- Front end of a 58 mm servo motor: carries it on a robot arm and holds the front bearing and oil seal. 10,000 a year.
- Datum: mounting face, distances to the rear.
- Arm: 54 H7 register, lead-in 0.5 mm at most, sealed by a 50 x 1 O-ring; four M4 screws on a 63 mm circle.
- Seal: 28 mm outside, 5 mm wide, from -5.5 to -0.5 mm.
- Bearing: 32 mm outside, 9 mm wide, from 1.3 mm; it must slide. A wave washer 1 mm high when fitted sits ahead of it.
- Housing: face at 3 mm, 52 H7 bore. Four M2.5 screws at x ±25.5, y ±13.5 mm reach forward to 3.5 mm. Round each, the housing allows 5.2 mm diameter, 6 mm deep. Its mouth is chamfered at 45°, 0.5 mm at the bore and 0.45 mm round the screws.
- A 2 mm dowel at x 13.3, y -26 stands 1.8 mm out of the housing.
- Loads: 299 N radial at the bearing, 3.8 Nm, about 1 kN per screw when hot, 114 °C.

Seal, bearing and register must share one axis, while the ribs and pockets between them need no accuracy. I die-cast the flange in A380 and turn the seats.

The plate is 3 mm thick and 58 mm square, its corners cut to a 72 mm circle. A groove 52.5 mm across at the pilot's root leaves 0.75 mm for the 1 mm O-ring, a quarter of squeeze. The arm's lead-in, 0.5 mm at most, covers less than half of the groove's 1.3 mm width, so the ring still meets the full bore.

The screws lie outside the 52 mm bore, so the 51.96 mm spigot grows four 5 mm lobes. Each leaves 1.25 mm round an M2.5 thread, with 5.2 mm engaged. Their feet have a 0.5 mm radius, because a sharp corner there would concentrate the screw's pull. The threaded holes stop about 2 mm short of the mounting face, so damp and dirt find no way in from outside the O-ring.

Behind the pilot, pockets take out metal between bearing boss and spigot; six 3 mm ribs tie the two together.

The model, in build123d:

```python
"""Front flange."""

import math
from functools import cache
from build123d import *

FRAME = 58
CAST_STOCK = 0.4  # on the machined faces of the die castings
CAST_R = 0.5
LEAD_IN = 0.4
PLATE_T, CORNER_CIRCLE = 3, 72
BOLT_CIRCLE, BOLT_HOLE = 63, 4.5  # ISO 273 clearance for M4
PILOT_D, PILOT_H = 54, 3  # h7 register in the arm
PILOT_GROOVE_W, PILOT_GROOVE_D = 1.3, 52.5  # squeezes the 50 x 1 O-ring by a quarter in the arm's bore, whose lead-in is 0.5 at most
COLLAR_D, COLLAR_H = 31.5, 5.5
MARK_ANGLE, MARK_W, MARK_R, MARK_DEPTH = 77, 1.5, 14.9, 0.7  # the small notch in the collar
SEAL_D, SEAL_W, SEAL_STOP_D = 28, 5, 24  # H8 seat of the lip seal
FRONT_BEARING = (15, 32, 9)  # 6002, which passes through the stator's bore
POCKET_PLAY = 0.01  # the bearing's pocket is H7, and the outer ring slides in it
POCKET_FLOOR = 0.3
FRONT_WEB, FLANGE_END, FRONT_POCKETS, FRONT_RIB_W = 2, 8.7, (18.6, 23.2), 3  # six ribs tie the bearing's boss to the spigot
LOBE_D = 5
LOBE_BLEND = 3.1
SPIGOT_EDGE = 0.3
FOOT_R = 0.5
DOWEL_D = 2
DOWEL_XY = (13.3, -26)
DOWEL_IN_FLANGE = 1.8
FRONT_BORE = 52
TIE_X = 25.5
TIE_Y = 13.5
SLIP = 0.05
SPIGOT_PLAY = 0.04
CAP_SCREWS = {2.5: (0.45, 4.5, 2.5, 2), 3: (0.5, 5.5, 3, 2.5), 4: (0.7, 7, 4, 3), 5: (0.8, 8.5, 5, 4), 6: (1, 10, 6, 5)}
TIE = 2.5


def polar(r, angle):
    return r * math.cos(math.radians(angle)), r * math.sin(math.radians(angle))


def slope(angle):
    return math.tan(math.radians(angle))


def tap_drill(d):
    return d - CAP_SCREWS[d][0]


def outline(points, plane=Plane.XY):
    """A polygon. A third number breaks that corner: a chamfer, or a radius if it is negative."""
    with BuildSketch(plane) as sketch:
        Polygon(*[p[:2] for p in points], align=None)
        for x, y, size in (p for p in points if len(p) > 2):
            corner = sketch.vertices().sort_by_distance((x, y, 0))[0]
            chamfer(corner, size) if size > 0 else fillet(corner, -size)
    return sketch.sketch


def half_section(points):
    """Half of a turned piece's section, from (radius, z) corners."""
    return outline(points, Plane.XZ)


def drilled(d, depth, thread=0, thread_depth=0, mouth=0, flat=False):
    """A blind hole down from z = 0, with the drill's point unless it is flat, its thread at the major diameter and a countersunk mouth."""
    r = (thread or d) / 2
    wall = [(r + mouth, 0), (r, -mouth)] if mouth else [(r, 0)]
    if thread:
        wall += [(r, -thread_depth), (d / 2, -thread_depth)]
    with BuildPart() as hole:
        revolve(half_section([(0, 0), *wall, (d / 2, -depth), (0, -depth - (0 if flat else d / 2 / slope(59)))]), Axis.Z)
    return hole.part


def tap_lead(d, flat=False):
    """How much deeper than its thread a hole is drilled; over a thin floor, a flat drill and a bottoming tap need less."""
    return (1.6 if flat else 3) * CAP_SCREWS[d][0]


def tapped(d, thread_depth, mouth=0, flat=False):
    return drilled(tap_drill(d), thread_depth + tap_lead(d, flat), d, thread_depth, mouth, flat)


TIE_PLACES = [(sx * TIE_X, sy * TIE_Y) for sx in (1, -1) for sy in (1, -1)]
TIE_R, TIE_ANGLE = math.hypot(TIE_X, TIE_Y), math.degrees(math.atan2(TIE_Y, TIE_X))
TIE_ANGLES = [TIE_ANGLE, 180 - TIE_ANGLE, 180 + TIE_ANGLE, -TIE_ANGLE]
TIE_THREAD_L = 6


def turned_by(point, angle):
    x, y = polar(1, angle)
    return (point[0] * x - point[1] * y, point[0] * y + point[1] * x, *point[2:])


def flange_front():
    """The turned front of the flange, from the seal's stop out to the corners."""
    seal_floor = SEAL_W - COLLAR_H
    return [(SEAL_STOP_D / 2, seal_floor), (SEAL_D / 2, seal_floor), (SEAL_D / 2, -COLLAR_H, 0.3), (COLLAR_D / 2, -COLLAR_H, 0.2),
            (COLLAR_D / 2, -PILOT_H, -0.8), (PILOT_D / 2, -PILOT_H, LEAD_IN), (PILOT_D / 2, 0), (CORNER_CIRCLE / 2 + 1, 0)]


def flange_bore():
    """From the rear face in: the bearing's pocket and the seal's stop."""
    pocket = (FRONT_BEARING[1] + POCKET_PLAY) / 2
    return [(pocket, FLANGE_END, LEAD_IN), (pocket, POCKET_FLOOR), (SEAL_STOP_D / 2, POCKET_FLOOR)]


SPIGOT = (FRONT_BORE - SPIGOT_PLAY, LOBE_D)


def lobed_corners(ring_d, lobe_d, more=0.0):
    """Counterclockwise round a ring with a lobe at each tie screw: where each arc ends, and its radius, which is negative on the hollow blends."""
    to_ring, to_lobe = ring_d / 2 + LOBE_BLEND, lobe_d / 2 + LOBE_BLEND
    along = (TIE_R ** 2 + to_ring ** 2 - to_lobe ** 2) / (2 * TIE_R)
    centre, blend = Vector(along, math.sqrt(to_ring ** 2 - along ** 2)), LOBE_BLEND - more
    foot, neck = (centre + (toward - centre).normalized() * blend for toward in (Vector(), Vector(TIE_R, 0)))
    lobe = [(foot.X, -foot.Y, ring_d / 2 + more), (neck.X, -neck.Y, -blend), (TIE_R + lobe_d / 2 + more, 0, lobe_d / 2 + more), (neck.X, neck.Y, lobe_d / 2 + more), (foot.X, foot.Y, -blend)]
    return [turned_by(corner, angle) for angle in TIE_ANGLES for corner in lobe]


def lobed_outline(ring_d, lobe_d, more=0.0):
    corners = lobed_corners(ring_d, lobe_d, more)
    with BuildSketch() as section:
        with BuildLine():
            for (*start, _), (*end, radius) in zip(corners[-1:] + corners, corners):
                RadiusArc(tuple(start), tuple(end), -radius)
        make_face()
    return section.sketch


@cache
def flange_casting():
    s = CAST_STOCK
    seal, pocket, ring = SEAL_D / 2 - s, FRONT_BEARING[1] / 2 - s, FRONT_POCKETS[1] + 1
    nose, face, back, end = -COLLAR_H - s, -PILOT_H - s, PLATE_T + s, FLANGE_END + s
    with BuildPart() as casting:
        with BuildSketch(Plane.XY.offset(back)):
            Rectangle(FRAME, FRAME)
            Circle(CORNER_CIRCLE / 2, mode=Mode.INTERSECT)
        extrude(amount=-PLATE_T - 2 * s, taper=2.5)
        extrude(Pos(0, 0, back) * lobed_outline(*SPIGOT, s + 0.1), end - back, dir=(0, 0, 1), taper=2)
        Cylinder(ring, 3 * FLANGE_END, mode=Mode.SUBTRACT)
        revolve(half_section([
            (SEAL_STOP_D / 2 - s, SEAL_W + nose), (seal - 0.4, SEAL_W + nose, -0.8), (seal, nose), (COLLAR_D / 2 + s, nose), (COLLAR_D / 2 + s + 0.2, face, -0.8),
            (PILOT_D / 2 + s, face), (PILOT_D / 2 + s + 0.2, -s), (ring + 1, -s), (ring + 1, end),
            (pocket + 0.1, end), (pocket - 0.4, POCKET_FLOOR + s, -0.8), (SEAL_STOP_D / 2 - s + 0.1, POCKET_FLOOR + s)]), Axis.Z)
        with BuildSketch(Plane.XY.offset(end)) as pockets:
            Circle(FRONT_POCKETS[1])
            Circle(FRONT_POCKETS[0], mode=Mode.SUBTRACT)
            for angle in (TIE_ANGLE, 90, -TIE_ANGLE):
                Rectangle(FRAME, FRONT_RIB_W, rotation=angle, mode=Mode.SUBTRACT)
            fillet(pockets.vertices(), 1.4)
        extrude(amount=FRONT_WEB - end, taper=4, mode=Mode.SUBTRACT)
        fillet([e for e in casting.edges() if abs((e @ 0.5).Z - FRONT_WEB) < 0.01], CAST_R)
    return casting.part


with BuildPart() as flange:
    add(flange_casting())
    revolve(half_section([*flange_front(), (CORNER_CIRCLE / 2 + 1, FLANGE_END), *flange_bore()]), Axis.Z, mode=Mode.INTERSECT)
    with BuildSketch(Plane.XY.offset(PLATE_T)):
        Circle(CORNER_CIRCLE)
        add(lobed_outline(*SPIGOT), mode=Mode.SUBTRACT)
    extrude(amount=FLANGE_END, mode=Mode.SUBTRACT)
    joint_face = flange.faces().filter_by(Plane.XY).sort_by_distance((*DOWEL_XY, PLATE_T))[0]
    fillet(joint_face.inner_wires()[0].edges(), FOOT_R)
    chamfer(flange.faces().filter_by(Plane.XY).sort_by(Axis.Z)[-1].outer_wire().edges(), SPIGOT_EDGE)
    with BuildSketch():
        Circle(PILOT_D / 2 + 1)
        Circle(PILOT_GROOVE_D / 2, mode=Mode.SUBTRACT)
    extrude(amount=-PILOT_GROOVE_W, mode=Mode.SUBTRACT)
    with Locations(Plane.XY.rotated((180, 0, 0))), PolarLocations(BOLT_CIRCLE / 2, 4, 45):
        add(drilled(BOLT_HOLE, 2 * PLATE_T, mouth=0.25), mode=Mode.SUBTRACT)
    with Locations((*DOWEL_XY, PLATE_T)):
        add(drilled(DOWEL_D + SLIP, DOWEL_IN_FLANGE + 0.2, mouth=0.3, flat=True), mode=Mode.SUBTRACT)
    with Locations((0, 0, FLANGE_END)), Locations(*TIE_PLACES):
        add(tapped(TIE, TIE_THREAD_L, flat=True), mode=Mode.SUBTRACT)
    with BuildSketch(Plane.XY.offset(-COLLAR_H)):
        with PolarLocations(MARK_R + MARK_W, 1, MARK_ANGLE):
            SlotOverall(2 * MARK_W, MARK_W)
    extrude(amount=MARK_DEPTH, mode=Mode.SUBTRACT)

result = flange.part
```
